This base carries a motor's encoder on the rear face of its brake, which is the datum; angles run anticlockwise seen from the output end. The brake has a 36 mm bore, four M4 threads on a 44 mm radius at 30°, 120°, 210° and 300°, and a 4 mm dowel at 270° on that radius, standing 5 mm out. A plug at 150° and 33.5 mm radius, which reaches 4.5 mm from its own axis, must stay clear. A spindle's two shielded 8 × 16 × 5 bearings reach from the datum 10.9 mm into the bore. Its 10.4 mm neck leads rearward to a 26 mm glass disc, 4.8 to 5.8 mm behind the datum, with an 18 mm flange from 3.5. A 58 mm board sits 8.3 mm behind, on three 2.2 mm tapping screws at 24 mm radius, 30°, 150° and 270°. Brake dust must not reach the disc, nor the brake's 120 °C the board. We need 20,000 a year.

Heat decides the material: PPS-GF40 conducts poorly and stays stiff at 120 °C. Moulding also gives the ears, posts and dust wall in one piece.

Moulded faces are not true enough for an encoder, so the mounting face, the 35.94 mm pilot and the 16.02 mm bearing seat are turned in one chucking. The bearings sit in a 21.5 mm boss inside the brake's bore, against a lip with a 13.5 mm hole that clears the spindle's neck.

The plate is 3 mm thick, 0.5 mm short of the disc's flange. Behind it, a wall at 23 mm radius rises to the board and closes the disc in. Three posts with 1.9 mm pilot holes carry the board.

Four ears take the screws, one broadened for the dowel, and all miss the plug. The boss's foot is rounded 1.7 mm, those of the pilot and wall 1 mm.

The model, in build123d:

```python
"""Encoder base."""

import math
from functools import cache
from build123d import *

LEAD_IN = 0.5
BRAKE_SEAT = -225
PIN_HOLE = 4.1
BRAKE_OD, BRAKE_ID, BRAKE_L = 100, 36, 17.5
PLATE_T = 4.5
ARMATURE_T = 6
DISC_T = 5
BRAKE_GAP = 0.2
DISC_Z = BRAKE_SEAT - PLATE_T
ARMATURE_Z = DISC_Z - DISC_T
POLE_Z = ARMATURE_Z - ARMATURE_T - BRAKE_GAP
BRAKE_END = POLE_Z - BRAKE_L
BRAKE_PITCH_R = 44
EAR_ANGLE = 30
BASE_DOWEL_ANGLE = 270
M4_CLEAR = 4.5
SMALL_OD = 16
SMALL_W = 5
SMALL_WAVE_H = 0.9
SMALL_SPAN = SMALL_W + SMALL_WAVE_H
BASE_D, BASE_T, BASE_LIP_D, BASE_PILOT_L, EAR_W = 56, 3, 13.5, 2.5, 11
GLASS_Z = BRAKE_END - 4.8
BOARD_Z = GLASS_Z - 3.5
BOARD_PITCH_R, BOARD_ANGLE, BOARD_PILOT, BOARD_PILOT_L = 24, 30, 1.9, 5.6
UP = (Align.CENTER, Align.CENTER, Align.MIN)


def polar(radius, angle):
    return radius * math.cos(math.radians(angle)), radius * math.sin(math.radians(angle))


def circle_of(radius, count, start=0):
    return [polar(radius, start + k * 360 / count) for k in range(count)]


def section(profile):
    """A half section (radius, z), to be revolved about z."""
    with BuildSketch(Plane.XZ) as half:
        with BuildLine():
            Polyline(*profile, close=True)
        make_face()
    return half.sketch


BASE_DOWEL_AT = polar(BRAKE_PITCH_R, BASE_DOWEL_ANGLE)
BASE_BOSS_D, BASE_PILOT_D, BASE_SEAT_D, BASE_STOCK = 21.5, BRAKE_ID - 0.06, SMALL_OD + 0.02, 0.3
BASE_BOSS_H, BASE_POST_Z = SMALL_SPAN + SMALL_W, BOARD_Z - BRAKE_END
BASE_BOSS_ROOT, BASE_RIM_ROOT = 1.7, 1  # half the wall, at the foot of the bearing boss and of the pilot and shroud
BASE_FACE_CUT = [(BRAKE_OD / 2 + 1, 0), (BASE_PILOT_D / 2, 0), (BASE_PILOT_D / 2, BASE_PILOT_L - LEAD_IN), (BASE_PILOT_D / 2 - LEAD_IN, BASE_PILOT_L)]
BASE_BORE_CUT = [(BASE_SEAT_D / 2 + 0.3, BASE_BOSS_H), (BASE_SEAT_D / 2, BASE_BOSS_H - 0.5), (BASE_SEAT_D / 2, 0), (BASE_LIP_D / 2 - 0.5, 0)]


def circles_at(part, z):
    """The whole circles at a height, from the smallest up."""
    return part.edges().filter_by(GeomType.CIRCLE).filter_by(lambda edge: edge.is_closed and abs(edge.arc_center.Z - z) < 0.01).sort_by(SortBy.RADIUS)


@cache
def encoder_base_moulding():
    """The face that lies on the brake is z = 0. Being plastic, the base keeps the brake's heat from the board."""
    boss, pilot, seat, lip, shroud = BASE_BOSS_D / 2, BASE_PILOT_D / 2 + BASE_STOCK, BASE_SEAT_D / 2 - BASE_STOCK, BASE_LIP_D / 2, BOARD_PITCH_R - 1
    ears = circle_of(BRAKE_PITCH_R, 4, EAR_ANGLE)
    with BuildPart() as moulding:
        with BuildSketch(Plane.XY.offset(-BASE_T)) as plate:
            Polygon((0, 0), BASE_DOWEL_AT, ears[-1], align=None)  # a broad ear for the dowel
            offset(amount=EAR_W / 2)
            for x, y in ears[:-1]:
                SlotCenterPoint((x / 2, y / 2), (x, y), EAR_W)
            Circle(BASE_D / 2)
            fillet(plate.vertices().filter_by(lambda v: abs(math.hypot(v.X, v.Y) - BASE_D / 2) < 0.01 and abs(v.Y) > 0.01), 4)
        extrude(amount=BASE_T + BASE_STOCK)
        draft(moulding.faces().filter_by(Axis.Z, reverse=True), Plane.XY.offset(BASE_STOCK), -2)
        revolve(section([(pilot - 2.6, 0), (pilot + 0.1, 0), (pilot, BASE_PILOT_L), (pilot - 2.4, BASE_PILOT_L)]), Axis.Z)
        fillet(circles_at(moulding, BASE_STOCK)[0], BASE_RIM_ROOT)
        revolve(section([(0, 0), (boss + 0.2, 0), (boss, BASE_BOSS_H), (0, BASE_BOSS_H)]), Axis.Z)
        fillet(circles_at(moulding, BASE_STOCK)[0], BASE_BOSS_ROOT)
        revolve(section([(shroud - 1, -BASE_T), (shroud + 1, -BASE_T), (shroud + 0.85, BASE_POST_Z), (shroud - 0.85, BASE_POST_Z)]), Axis.Z)
        fillet(circles_at(moulding, -BASE_T), BASE_RIM_ROOT)
        revolve(section([(0, BASE_BOSS_H), (seat, BASE_BOSS_H), (seat - 0.2, BASE_STOCK), (lip, BASE_STOCK), (lip + 0.1, -BASE_T), (0, -BASE_T)]), Axis.Z, mode=Mode.SUBTRACT)
        with Locations(*[(x, y, BASE_POST_Z) for x, y in circle_of(BOARD_PITCH_R, 3, BOARD_ANGLE)]):
            Cone(2.7, 2.9, -BASE_T - BASE_POST_Z, align=UP)
            Cone(BOARD_PILOT / 2, BOARD_PILOT / 2 - 0.06, BOARD_PILOT_L, align=UP, mode=Mode.SUBTRACT)
        for centre, d in [*[(ear, M4_CLEAR) for ear in ears], (BASE_DOWEL_AT, PIN_HOLE)]:
            with Locations((*centre, -BASE_T)):
                Cone(d / 2 + 0.04, d / 2, BASE_T + BASE_STOCK, align=UP, mode=Mode.SUBTRACT)
    return moulding.part


with BuildPart() as base:
    add(encoder_base_moulding())
    revolve(section([*BASE_FACE_CUT, (BRAKE_OD / 2 + 1, BASE_PILOT_L)]), Axis.Z, mode=Mode.SUBTRACT)
    revolve(section([(0, BASE_BOSS_H), *BASE_BORE_CUT, (0, 0)]), Axis.Z, mode=Mode.SUBTRACT)

result = base.part
```
